The neck joins a toy's head to its drive and slides as the child slaps. Zero is its lower end.

It runs in an ABS collar with a bore of 33.5 mm. At rest the collar's lower edge, from 17.05 to 18.35 mm radius, must stop it at +3 mm. Below, it moves in a cup of 37.1 mm bore with two 3 mm keys, front and back, that reach in to 16.75 mm radius. After 16 mm it lands on the cup's floor.

A 21 mm spring presses up at +29 mm. On the axis hangs a spindle with a flat 14 x 4 mm top, round 6 mm in the middle, that also ends at +29 mm; one 2.9 mm screw holds it from above. At +82.5 mm a tapered tube in the head crosses the neck from front to back, 11.7 mm across at the front wall and 13 mm at the back.

Slaps bring 350 N, and up to 2 N m through the spindle. 200,000 a year.

Acetal is the choice because this part slides in ABS, often pressed sideways, and gets no grease there.

The outside is a true 33 mm cylinder with no draft, so the play in the collar is the same all along the stroke. That, the flange at the foot and the cross holes call for two side slides; core and cavity form the bores from both ends.

The flange is 36.6 mm across and 3 mm thick. It is the stop both ways, and its two 3.5 mm slots ride on the keys.

A 2 mm web at +29 mm takes the spring, centred by a low ring. Under the web a 12 mm deep socket follows the spindle's flat top, so torque goes through the shape and the screw only holds it up.

The head's tube passes through two cross holes with 0.1 mm a side. A slap bears there on about 25 x 1.7 mm of wall, or 8 MPa.

The model, in FreeCAD:

```python
"""Neck."""

import FreeCAD as App
import Part
from FreeCAD import Vector
from math import radians, tan

WALL = 2
TAPER = 0.6  # draft, degrees
DRAFT = tan(radians(TAPER))
DEEP = 1.8  # deep wells and short rings take so many times the draft
PLAY = 0.25  # a side, in running fits
FIT = 0.1  # a side, in fixed seats
STROKE = 16
CLEAR_D = 3.3
BOSS_D = 6  # round a screw
BASE_H = 38
DOME_H = 78
PAD_H = 1
BLADE_W = 14
BLADE_T = 4
SOCKET_L = 12
FLANGE_R = 18.3
FLANGE_T = 3
KEY_W = 3
NECK_IN = 11  # at rest the neck reaches so far into the dome, for a long guide
SPRING_D = 21
SPRING_L = 45
NECK_R = 16.5
NECK_L, WEB_Z = 96, SPRING_L - STROKE
NECK_BORE = [(NECK_R - WALL - 0.3, WEB_Z + WALL), (NECK_R - WALL + 0.4, NECK_L)]  # above the web
POST_D = 11
NECK_POST_Z = 22
NECK_POST_Y = -36
DOME_Z = BASE_H + WALL
NECK_Z = DOME_Z + DOME_H + PAD_H - NECK_IN
HEAD_Z = 168.5

ORIGIN = Vector(0, 0, 0)
Z_AXIS = Vector(0, 0, 1)


def turned(profile):
    """A solid of revolution about Z from (radius, height) points."""
    points = [Vector(r, 0, z) for r, z in profile]
    face = Part.Face(Part.makePolygon(points + points[:1]))
    return face.revolve(ORIGIN, Z_AXIS, 360)


def spring_ring():
    """The low wall that centres an end of the spring."""
    r = SPRING_D / 2 + 0.4
    return turned([
        (r, WEB_Z), (r + 1.3, WEB_Z), (r + 1.2, WEB_Z - 2.5), (r + 0.1, WEB_Z - 2.5),
    ])


def socket(gap, way):
    """The tang's outline with a gap round it, down from the web; it narrows (-1) or widens (1) by the draft."""
    low = WEB_Z - SOCKET_L
    spread = way * SOCKET_L * DRAFT
    x = (BLADE_W - BLADE_T) / 2
    r = BLADE_T / 2 + gap

    # blade: a flat middle between two half-round ends
    points = [
        Vector(-x, -r - spread, low),
        Vector(-x, r + spread, low),
        Vector(-x, r, WEB_Z),
        Vector(-x, -r, WEB_Z),
    ]
    middle = Part.Face(Part.makePolygon(points + points[:1])).extrude(Vector(2 * x, 0, 0))
    centre = Vector(x, 0, low)
    right = Part.makeCone(r + spread, r, SOCKET_L, centre, Z_AXIS, 180).rotated(centre, Z_AXIS, -90)
    left = right.rotated(ORIGIN, Z_AXIS, 180)

    boss_r = BOSS_D / 2 + gap
    boss = Part.makeCone(boss_r + spread, boss_r, SOCKET_L, Vector(0, 0, low))
    return middle.fuse(right).fuse(left).removeSplitter().fuse(boss).removeSplitter()


web, bore = WEB_Z, NECK_R - 1.25 * WALL

# Stop flange below, and a web that carries the spring and the spindle
neck = turned([
    (0, web), (bore - 0.1, web), (bore + 0.2, 0), (FLANGE_R, 0), (FLANGE_R, FLANGE_T), (NECK_R, FLANGE_T), (NECK_R, NECK_L),
    *NECK_BORE[::-1], (0, web + WALL),
])

# socket for the spindle's tang
neck = neck.fuse(socket(0.85 * WALL, -1)).cut(socket(FIT, 1))

neck = neck.fuse(spring_ring())
neck = neck.cut(Part.makeCylinder(CLEAR_D / 2, WALL, Vector(0, 0, WEB_Z)))

# keyways
key_w = KEY_W + 2 * PLAY
for y in (-NECK_R - 2 * WALL, NECK_R):
    neck = neck.cut(Part.makeBox(key_w, 2 * WALL, FLANGE_T, Vector(-key_w / 2, y, 0)))

for y in (-NECK_R, NECK_R):  # holes for the head's lower well
    neck = neck.cut(Part.makeCylinder(
        POST_D / 2 + (y - NECK_POST_Y) * DEEP * DRAFT + FIT,
        2 * NECK_R,
        Vector(0, 0, HEAD_Z + NECK_POST_Z - NECK_Z),
        Vector(0, y, 0),
    ))

result = neck.removeSplitter()
Part.show(result)
```
